A guide rail is screwed to the side of an extruded aluminium barrel 650 mm long, and its screws need something to pull on. There are sixteen M4 screws at 40 mm pitch, the first 25 mm from the barrel's end. They end 5 mm below the rail's foot.

The barrel has a groove for this, open at both ends: a 4.6 mm opening between lips 2 mm thick, then a space 10.6 mm wide and 3.5 mm deep. In the worst case, with a side load on the slide, one screw pulls with about 3,700 N. All screws must find their threads without fishing for loose parts. The drive works in ordinary factory air, sometimes damp. One per drive, 3,000 drives a year.

One long strip puts all sixteen threads in place in a single push, where loose nuts would each have to be lined up. It also spreads the pull along the aluminium lips.

I saw it from bright S355 flat bar, 10 x 3 mm, so no surface needs milling. It has 0.3 mm of play on each side in the groove and 0.5 mm in depth. At 640 mm it stays 5 mm inside each end of the barrel, with 20 mm beyond the last hole.

Held against the 2 mm lips, the strip ends exactly where the screws do, so about 2.5 mm of thread carry, less than the full 3 mm because of the screw's chamfered tip. 3,700 N over roughly 27 mm² of thread is about 137 MPa in shear. Mild steel yields near 135, so in S235 the threads would be some 2 MPa over yield, with nothing in hand. That is why the bar is S355: it yields near 205 in shear, about one and a half times this load. It still needs a pull test. The holes are drilled and tapped in a jig, and zinc plating keeps rust away.

The part in CadQuery (millimetres):

```python
"""Rail nut strip.

Origin at the strip's centre: midway along the barrel, 3.5 mm below the rail's foot.
z runs along the barrel, and -x faces the rail.
"""

import cadquery as cq

NUT_W, NUT_T, NUT_L, NUT_R = 10, 3, 640, 0.4  # bright S355 flat bar: in S235 the threads would yield
RAIL_PITCH = 40
RAIL_SCREWS = 16
RAIL_SPOTS = [(i - (RAIL_SCREWS - 1) / 2) * RAIL_PITCH for i in range(RAIL_SCREWS)]
RAIL_THREAD = 4

strip = cq.Workplane("XY").box(NUT_T, NUT_W, NUT_L).edges("|Z").fillet(NUT_R)
threads = (
    cq.Workplane("YZ", origin=(-NUT_T / 2, 0, 0))
    .pushPoints([(0, z) for z in RAIL_SPOTS])
    .circle(RAIL_THREAD / 2)
    .extrude(NUT_T)
)

result = strip.cut(threads)
```
